We make 3,000 hardness testers a year, each fired by a thumb that pushes this button 1.6 mm into the end wall and may then lean on it with 30 N. Taking the wall's inner face as datum, the 9.2 mm hole has a guard rim ending 2.4 mm outward; inward, four ribs outside a 7.3 mm circle stop the button at 2.6 mm, and a return spring, 6.6 mm outside and 5.4 mm inside, sits on a seat at 8.5 mm and pushes outward with 1.5 to 3.4 N. The button drives a 2 mm release pin on the same axis, threaded M2 x 0.4, whose rear end lies 2 mm inward at rest and whose position is set by turning.

The button has to hold an M2 thread in place and take a leaning thumb, so it is turned from 6061 aluminium bar, all its features being round on one axis. It is anodised, with the thread masked.

A 10.5 mm flange does three jobs. It overlaps the hole by 0.65 mm and keeps the button in, it takes the spring, and after 1.6 mm it lands on the ribs. The 30 N then goes into the case and not down the thin pin.

Below the flange a 5 mm stem fits inside the spring with 0.2 mm each side and keeps it centred. It is 5.5 mm long, which leaves 0.4 mm above the spring's seat at full travel, so the ribs always stop the button first. The thread is 5.5 mm deep for 4.5 mm of pin. That leaves 1 mm, more than the one turn, or 0.4 mm, that the pin's own thread allows further in for setting, and the drill runs on below it to give the tap room.

The 8.8 mm head stands 0.6 mm above the guard rim, where the thumb can find it, and has a 1.5 mm rounded edge.

CAD program (CadQuery, mm):

```python
"""Release button.

z = 0 is the stem's inner end, which at rest lies 6.5 mm inward of the wall's inner face; Z points outward.
Names ending in _X are places along the tester from its contact face, where the wall's inner face is at 150.
"""

from math import radians, tan
import cadquery as cq

END_X = 152
WALL = 2
BUTTON_D = 8.8
SEAT_RIB_X = 141.5
DRILL_POINT = tan(radians(31)) / 2  # depth of a 118 degree point for each mm of diameter
PITCH = 0.5
SCREWED_IN = 4.5
TAPPED = SCREWED_IN + 2 * PITCH
RELEASE_TRAVEL = 1.6
BUTTON_FLANGE_D = 10.5
BUTTON_FLANGE_L = 0.9
STEM_D = 5
BUTTON_FLANGE_X = END_X - WALL - 0.1 - BUTTON_FLANGE_L
RELEASE_X = SEAT_RIB_X + RELEASE_TRAVEL + 0.4
RELEASE_PROUD, RELEASE_EDGE_R = 1, 1.5
RELEASE_L, RELEASE_FLANGE_Z = END_X + RELEASE_PROUD - RELEASE_X, BUTTON_FLANGE_X - RELEASE_X
PIN_D = 2
PIN_PITCH = 0.4

core = PIN_D - PIN_PITCH
bore = (
    cq.Workplane("XZ")
    .polyline([
        (0, 0),
        (PIN_D / 2, 0),
        (PIN_D / 2, TAPPED),
        (core / 2, TAPPED),
        (core / 2, TAPPED + 1),
        (0, TAPPED + 1 + core * DRILL_POINT),
    ])
    .close()
    .revolve(360, (0, 0), (0, 1))
)
button = (
    cq.Workplane("XY")
    .circle(STEM_D / 2)
    .extrude(RELEASE_FLANGE_Z)
    .faces(">Z")
    .workplane()
    .circle(BUTTON_FLANGE_D / 2)
    .extrude(BUTTON_FLANGE_L)
    .faces(">Z")
    .workplane()
    .circle(BUTTON_D / 2)
    .extrude(RELEASE_L - RELEASE_FLANGE_Z - BUTTON_FLANGE_L)
    .faces(">Z")
    .edges()
    .fillet(RELEASE_EDGE_R)
    .cut(bore)
)

result = button
```
